Nine M6 bolts draw this plate against the front of two rows of battery cells until it stops on tapped posts, and it then holds up to 12 kN a row, spread 171 mm wide about ±97.5 mm. From the case's middle and underside, the bolts are at 0 and ±193.5 mm, at heights 26, 103 and 180, the middle ones up to 1 mm low when the floor bows; channels 59 mm high with 2.5 mm legs, centred at heights 64.5 and 141.5, stiffen the front, and a strap 18 mm high and 5 mm thick, welded on along each row of bolts, butts against them. It enters through an opening 404 mm wide, passes over foot plates 9.5 mm high and an earthing bush 11.5 mm high, and stays inside ±186.5 mm above height 194; at height 196 each row's hold-down bar needs a seat 60 mm wide and 22 mm deep, with M5 screws 15 mm either side of the row's middle and 13.5 mm ahead of the posts' faces (3,000 plates a year).

The plate spreads the squeeze over both rows, while the channels carry the bending between bolts and the straps hand them the bolts' pull, which the sheet alone could not. It is S235, laser-cut, folded once for the ledge and powder coated.

The sheet has to span the 54 mm between a channel's legs. A row's 12,000 N / (171 × 183 mm²) is 0.38 MPa, which bends a simple strip of 2.5 mm to 0.38 × 54² / 8 × 6 / 2.5² = 133 MPa. At 1.5 mm it would be 370 MPa, above S235's yield.

The upright is 403 mm wide, so it passes the opening with 0.5 mm each side, and its lower edge at 13 clears the foot plates by 3.5 mm and the earthing bush by 1.5 mm. Above 189.5 it narrows to 356 mm to stay inside the upper limit.

The ledge is 12 mm deep, with 62 mm wide tabs reaching 22 mm under the bars' feet and holes for M5 clinch nuts. Outer bolt holes are 6.6 mm; the middle ones are slots 1.5 mm longer downward, so the bolts still enter when the floor has bowed.

The part in OpenSCAD (millimetres):

```openscad
// Pressure plate. Bears on both rows with its face at y = 0.

$fn = 96;

SIDES = [-1, 1];
THICK = 2.5;
SOFT_BEND = 1;
RELIEF = 1.5;
NOTCH_R = 2;
CORNER_R = 3;
CLEAR_6 = 6.6;  // clearance hole for M6
CLINCH_5 = 6.4;  // hole for an M5 clinch part
BAY_W = 177;
FRAME_TOP = 196;
DIVIDER_W = 18;
ROW_X = (DIVIDER_W + BAY_W) / 2;
LEDGE = 22;  // top flange of the pressure plate
LEDGE_NARROW = 12;
LEDGE_TAB = 62;
PLATE_X = 201.5;
PLATE_LEDGE_X = 178;
PLATE_BOTTOM = 13;
BOLT_X = 193.5;
BOLT_Z = [26, 103, 180];
BOLT_SAG = 1.5;  // slots for the middle bolts, as the cells bow the floor by 1 until the plate is on
BAR_SCREW_X = 15;
BAR_SCREW_OUT = 13.5;
BAR_SCREWS_X = [for (s = SIDES, t = SIDES) s * ROW_X + t * BAR_SCREW_X];
eps = 0.01;

// Points of an arc about c, from angle a0 to a1.
function arc(c, r, a0, a1, n = $fn / 4) =
    [for (i = [0:n]) let (a = a0 + (a1 - a0) * i / n) c + r * [cos(a), sin(a)]];

// Section of the sheet in y and z, bent square at the top.
module bent() {
    inner = SOFT_BEND * THICK;
    outer = inner + THICK;
    centre = [-outer, FRAME_TOP - outer];
    polygon(concat(
        [[-LEDGE_NARROW, FRAME_TOP]],
        arc(centre, outer, 90, 0),
        [[0, PLATE_BOTTOM], [-THICK, PLATE_BOTTOM]],
        arc(centre, inner, 0, 90),
        [[-LEDGE_NARROW, FRAME_TOP - THICK]]
    ));
}

// A rectangle between two pairs of bounds, with rounded corners.
module patch(u0, u1, v0, v1, r) {
    translate([u0 + r, v0 + r])
        offset(r = r)
            square([u1 - u0 - 2 * r, v1 - v0 - 2 * r]);
}

// One row of the pressure plate's bolts.
module bolt_holes(d) {
    for (s = SIDES)
        translate([s * BOLT_X, 0])
            circle(d = d);
    hull()
        for (v = [-BOLT_SAG, 0])
            translate([0, v])
                circle(d = d);
}

difference() {
    union() {
        rotate([90, 0, 90])
            linear_extrude(2 * PLATE_LEDGE_X, center = true)
                bent();
        rotate([90, 0, 0])
            linear_extrude(THICK)
                patch(-PLATE_X, PLATE_X, PLATE_BOTTOM, FRAME_TOP - 2 * THICK - RELIEF, CORNER_R);
        translate([0, 0, FRAME_TOP - THICK])
            linear_extrude(THICK)
                for (s = SIDES)
                    patch(s * ROW_X - LEDGE_TAB / 2, s * ROW_X + LEDGE_TAB / 2, -LEDGE, -3 * THICK, NOTCH_R);
    }
    for (x = BAR_SCREWS_X)
        translate([x, -BAR_SCREW_OUT, FRAME_TOP - THICK - eps])
            cylinder(d = CLINCH_5, h = THICK + 2 * eps);
    for (z = BOLT_Z)
        translate([0, eps, z])
            rotate([90, 0, 0])
                linear_extrude(THICK + 2 * eps)
                    bolt_holes(CLEAR_6);
}
```
